Background: an electronics box on a robot is hosed every shift and opened now and then by a dealer's fitter. This part closes it.

- The box is 160 × 200 mm, with a machined rim 5 to 6 mm wide and solid corners 16 mm square.
- It has M4 threads only in those corners, at ±70 and ±90 from the middle.
- A flat rubber gasket, 2 mm thick, lies on the rim and must be squeezed to about 1.6 all the way round.
- Wires inside bend close under the rim's height and would be glad of more room above.
- The box is cast aluminium, and the cables' screens end in it, so the part has to complete the screen.
- Quantity: 500 a year.

Four screws up to 180 mm apart have to press the gasket evenly, so the edge between them must not bow. A flat 6 mm plate is weak there. I make the lid a shallow tray, 18 mm high, whose rim stands on edge. For the same width that is (18/6)³ = 27 times as stiff. Solid rubber of 40 Shore A takes about 0.8 N/mm² for a squeeze of a fifth, so a strip 6 mm wide pushes with about 5 N per mm. The long rim, with the 45 mm of roof that helps it (I = 6300 mm⁴), would bow 0.16 mm under that, but the rubber pushes less where the rim gives way, so it comes to rest at about 0.12 mm, against 0.4 mm of squeeze. At 60 Shore A the gasket pushes with about 12 N per mm; that would bow the rim 0.37 mm, and it comes to rest at about 0.21 mm, half the squeeze, so the gasket has to be ordered in 40 Shore A.

The tray also gives the wires 12 mm more height. The roof is 6 mm and the walls are 5 and 6, like the rim below. Solid corners of 16 mm take the screws straight through, outside the sealed room.

A sand casting in A356 completes the screen, but only through its screws: the gasket insulates it from the box, and with paint under the screws' heads it would be cut off altogether. So the paint stays off a spot 8 mm wide round each hole on top, and an internally toothed M4 washer, as wide as the spot, goes under each head. These four screws go in without thread locker, which could insulate their threads from the box. The tray draws from the mould without a core. Upright walls would tear the sand, so they lean inward by 2 degrees, inside and out, from the gasket face up: 0.7 mm over the 20 mm of the raw casting. They keep their thickness. Only the gasket face is machined and the four holes drilled. The top edge is rounded 2 mm so that the paint covers it.

CAD program (FreeCAD, mm):

```python
"""Resolver box lid."""

import math
import FreeCAD as App
import Part
from FreeCAD import Vector

CLEAR = {3: 3.4, 4: 4.5, 5: 5.5, 6: 6.6, 8: 9, 10: 11, 12: 13.5, 16: 17.5, 20: 22, 24: 26}


def outline(corners, z):
    """A closed outline through corners (u, v, radius), at height z."""
    points, spans = [Vector(u, v, z) for u, v, r in corners], []
    for k, p in enumerate(points):
        r = corners[k][2]
        a = (points[k - 1] - p).normalize()
        b = (points[(k + 1) % len(points)] - p).normalize()
        half = a.getAngle(b) / 2
        spans.append((p + a * (r / math.tan(half)), p + (a + b).normalize() * (r / math.sin(half) - r), p + b * (r / math.tan(half))))
    edges = []
    for span, following in zip(spans, spans[1:] + spans[:1]):
        edges.append(Part.Arc(*span).toShape())
        edges.append(Part.LineSegment(span[-1], following[0]).toShape())
    return Part.Wire(edges)


QUARTERS = [(1, 1), (-1, 1), (-1, -1), (1, -1)]


def centred(size, r):
    return [(-size[0] / 2, -size[1] / 2, r), (size[0] / 2, -size[1] / 2, r), (size[0] / 2, size[1] / 2, r), (-size[0] / 2, size[1] / 2, r)]


RDC_SIZE = (160, 200, 55)
RDC_WALL = 5
RDC_LID_HIGH = 18
DRAFT = math.tan(math.radians(2))  # how far the cast walls lean inward for each mm above the gasket face
RDC_LID_SCREWS = [(u, v) for u in (-70, 70) for v in (-90, 90)]


def rdc_room(floor, high):
    """Between the four pillars, with its floor rounded; it widens toward the gasket face."""
    pillar, rims = 16, []
    for z in (floor - high, floor):
        x, y = [s / 2 - DRAFT * z for s in RDC_SIZE[:2]]
        more = DRAFT * (floor - z)
        quarter = [(x - RDC_WALL - 1, y - pillar, 3 + more), (x - pillar, y - pillar, 5 - more), (x - pillar, y - RDC_WALL, 3 + more)]
        # the wall is as thick on both sides of a pillar as its corner says
        rims.append(outline([c for sx, sy in QUARTERS for c in [(sx * u, sy * v, r) for u, v, r in quarter][:: sx * sy]], z))
    room = Part.makeLoft(rims, True, True)
    return room.makeFillet(2.5, [e for e in room.Edges if e.CenterOfMass.z > floor - 0.01])


def rdc_lid_casting():
    lid = Part.makeLoft([outline(centred([s - 2 * DRAFT * z for s in RDC_SIZE], 6 - DRAFT * z), z) for z in (0, RDC_LID_HIGH)], True, True)
    lid = lid.makeFillet(2, [e for e in lid.Edges if e.CenterOfMass.z > RDC_LID_HIGH - 0.01])
    return lid.cut(rdc_room(RDC_LID_HIGH - RDC_WALL - 1, RDC_LID_HIGH))


casting = rdc_lid_casting()
# on top, a spot 8 wide round each stays free of paint, for a toothed washer
holes = [Part.makeCylinder(CLEAR[4] / 2, RDC_LID_HIGH + 2, Vector(u, v, -1)) for u, v in RDC_LID_SCREWS]

result = casting.cut(holes)
Part.show(result)
```
